At the front of an analyzer the user tips this part out, drops in one sample tube and shuts it; a needle then descends into the tube.

Millimetres: x from the channel's centre, y back from the case front, z up from the bench.

- Glass tubes 13 to 16 in diameter, 100 long, upright. Needle at x 0, y 12.2, reaching down to z 114.5; tube axis within 1.5 of it.
- Channel 23.5 wide; its head is at z 218.
- Pivot: 3 mm pin along x at y 9, z 35, in a steel bracket with 2 mm ears, 21.5 across the outside. The bracket's back plate lies at y 29 to 31, with its lower edge at z 30.5. From y 20 back, the right ear runs on up to z 76 as a rib.
- Opens 25° by hand and stops there.
- A 10 × 3 magnet at z 71 holds it shut on the bracket; a 6 × 1 magnet at z 90 works a switch.
- Spills must drain.
- 400 a year.

A spring, a socket, a hinge and a grip in one piece would need a mould with several slides. At 400 a year it is printed from PA12 powder instead and tumbled smooth.

A 120° V, its apex at y 4, centres the tube. A 13 mm tube stands 0.7 mm in front of the needle and a 16 mm tube 1.0 mm behind it. The floor at z 113 puts the needle close to the tube's bottom.

A finger 9 mm wide and 39 mm long presses the tube into the V. It tapers from 2.4 to 1.2 mm, which spreads the bending and gives about 1.9 mm per newton. The tubes push it back 2.0 and 5.2 mm, so it presses with 1.1 to 2.8 N; strain at the root stays near 0.8%. Spills leave through the slot round it.

The body is 22.5 mm wide. A heel at its foot catches the bracket at 25°. A fin reaching y −22, dimpled on both sides, is the grip.

CAD program (CadQuery, mm):

```python
"""Tube holder."""

import math
import cadquery as cq

HOLDER_W, HOLDER_Y, HOLDER_Z = 22.5, (1, 24), (27, 143)
HOLDER_PIVOT, HOLDER_TILT = (9, 35), 25
COLLAR_Z, FIN_Z, FIN_Y, FIN_T, FINGER_Z = 119, 128, -22, 4, 146
DIMPLE_AT, DIMPLE_R, DIMPLE_DEPTH = (-18, 133), 2.5, 0.5
SOCKET_W, SOCKET_Y, VEE_ANGLE, HOLDER_FLOOR = 17, (4, 21.7), 120, 113  # its V stands tubes of 13 to 16 within 1 of the needle
FINGER_W, FINGER_T, FINGER_R, FINGER_ROOT, FINGER_TIP = 9, (2.4, 1.2), 2, 96, (16, 135)  # the tapered spring that presses a tube into the V
BRACKET_Y, BRACKET_T, BRACKET_RIB, HOLDER_MAGNET_Z = 29, 2, (20, 76), 71
FLAT_MAGNET = (6, 1)
FLAT_MAGNET_Z = 90
CATCH = (10, 3)


def tan(angle):
    return math.tan(math.radians(angle))


def front(y):
    """An upright plane that faces the user: sketches in x and z."""
    return cq.Workplane("XZ", origin=(0, y, 0))


def side(x):
    """An upright plane that faces right: sketches in y and z."""
    return cq.Workplane("YZ", origin=(x, 0, 0))


def block(x, y, z):
    """A box between bounds."""
    return cq.Workplane(origin=(x[0], y[0], z[0])).box(x[1] - x[0], y[1] - y[0], z[1] - z[0], centered=False)


half, (y0, y1), (z0, z1), (py, pz) = HOLDER_W / 2, HOLDER_Y, HOLDER_Z, HOLDER_PIVOT

# The back rib rests on the bracket when shut; tilted out, the heel hooks under it
c, s = math.cos(math.radians(HOLDER_TILT)), math.sin(math.radians(HOLDER_TILT))
heel = [(py + (y - py) * c - 4.5 * s, pz - (y - py) * s - 4.5 * c) for y in (BRACKET_Y + BRACKET_T, BRACKET_Y - 3)]
holder = (
    side(-half)
    .polyline([(y0, z0 + 2), (py, z0), (py + 6, z0), (y1 - 4, z0 - 7), (y1 + 2, z0 - 9), *heel, (y1, z0 + 3), (y1, 58), (BRACKET_Y, 64), (BRACKET_Y, 78), (y1, 84), (y1, z1), (y0, z1)])
    .close()
    .extrude(HOLDER_W)
)
cheek = block((half - BRACKET_T - 0.9, half + 0.1), (y0 + 2.5, BRACKET_Y), (z0 - 10, pz + 18))
holder = holder.cut(cheek).cut(cheek.mirror("YZ"))
for depth, y, z in ((BRACKET_T + 0.9, BRACKET_RIB[0] - 1, pz), (2 * BRACKET_T + 0.8, y1 + 1, 58)):
    holder = holder.cut(block((half - depth, half), (y, BRACKET_Y + 1), (z, BRACKET_RIB[1] + 1.5)))

collar = [
    cq.Workplane(origin=(0, 0, z))
    .moveTo(-half, y0)
    .threePointArc((0, y0 - bulge), (half, y0))
    .lineTo(half, y0 + 2)
    .lineTo(-half, y0 + 2)
    .close()
    .val()
    for z, bulge in ((COLLAR_Z, 0.5), (FIN_Z, 5), (z1, 5))
]
holder = holder.union(cq.Workplane(obj=cq.Solid.makeLoft(collar, True)))

fin = (
    cq.Workplane(origin=(0, 0, FIN_Z))
    .moveTo(-half + 2, y0)
    .radiusArc((-FIN_T / 2, FIN_Y + FIN_T / 2), 32)
    .threePointArc((0, FIN_Y), (FIN_T / 2, FIN_Y + FIN_T / 2))
    .radiusArc((half - 2, y0), 32)
    .close()
    .extrude(z1 - FIN_Z)
)
holder = holder.union(fin)
dimple = cq.Workplane().sphere(DIMPLE_R).rotate((0, 0, 0), (0, 0, 1), 90)
for k in (-1, 1):
    holder = holder.cut(dimple.translate((k * (FIN_T / 2 + DIMPLE_R - DIMPLE_DEPTH), *DIMPLE_AT)))

# The socket: a V in front, a flat floor, and a lead-in; it drains through the spring's slot
(apex, back), wide = SOCKET_Y, SOCKET_W / 2
flank = [(0, apex), (wide, apex + wide / tan(VEE_ANGLE / 2)), (wide, back - 5), (wide - 5, back)]
outline = flank + [(-x, y) for x, y in flank[:0:-1]]
floor, lip, mouth = (
    cq.Wire.makePolygon([cq.Vector(x, y, z) for x, y in outline], close=True) for z in (HOLDER_FLOOR, z1 - 1, z1)
)
socket = cq.Solid.makeLoft([floor, lip, mouth.offset2D(1, "intersection")[0]], True)
holder = holder.cut(cq.Workplane(obj=socket))
holder = holder.cut(block((-FINGER_W / 2 - 1, FINGER_W / 2 + 1), (y1 - 5, y1), (FINGER_ROOT, z1)))

(tip_y, tip_z), (root, neck) = FINGER_TIP, (y1 - t for t in FINGER_T)
finger = (
    side(-FINGER_W / 2)
    .polyline([(y1 - 5, FINGER_ROOT), (y1 - 5, FINGER_ROOT - 1), (y1, FINGER_ROOT - 1), (y1, FINGER_Z), (neck, FINGER_Z), (neck, z1), (tip_y, tip_z + 0.5), (tip_y, tip_z - 0.5), (neck, tip_z - 5), (root, FINGER_ROOT)])
    .close()
    .extrude(FINGER_W)
)
for corner in ((root, FINGER_ROOT), (neck, tip_z - 5)):
    finger = finger.edges(cq.selectors.NearestToPointSelector((0, *corner))).fillet(FINGER_R)
holder = holder.union(finger)
holder = holder.cut(front(y1).pushPoints([(k * (FINGER_W + 1) / 2, FINGER_ROOT) for k in (-1, 1)]).circle(0.5).extrude(5))

holder = holder.cut(front(BRACKET_Y).center(0, HOLDER_MAGNET_Z).circle((CATCH[0] + 0.2) / 2).extrude(CATCH[1]))
for x, z in ((half - 4.5, (pz + 7, 62)), (half - 2.5, (80, FINGER_ROOT - 4))):
    holder = holder.cut(block((-x, x), (y0 + 3, BRACKET_Y + 1), z).edges("|Y").fillet(2))
flag = front(BRACKET_Y).center(0, FLAT_MAGNET_Z)
holder = holder.union(flag.circle((FLAT_MAGNET[0] + 3) / 2).extrude(BRACKET_Y - y0 - 1))
flag = front(BRACKET_Y).center(0, FLAT_MAGNET_Z)
holder = holder.cut(flag.circle((FLAT_MAGNET[0] + 0.2) / 2).extrude(FLAT_MAGNET[1]))
holder = holder.cut(side(-half).center(py, pz).circle(1.5).extrude(HOLDER_W))

result = holder
```
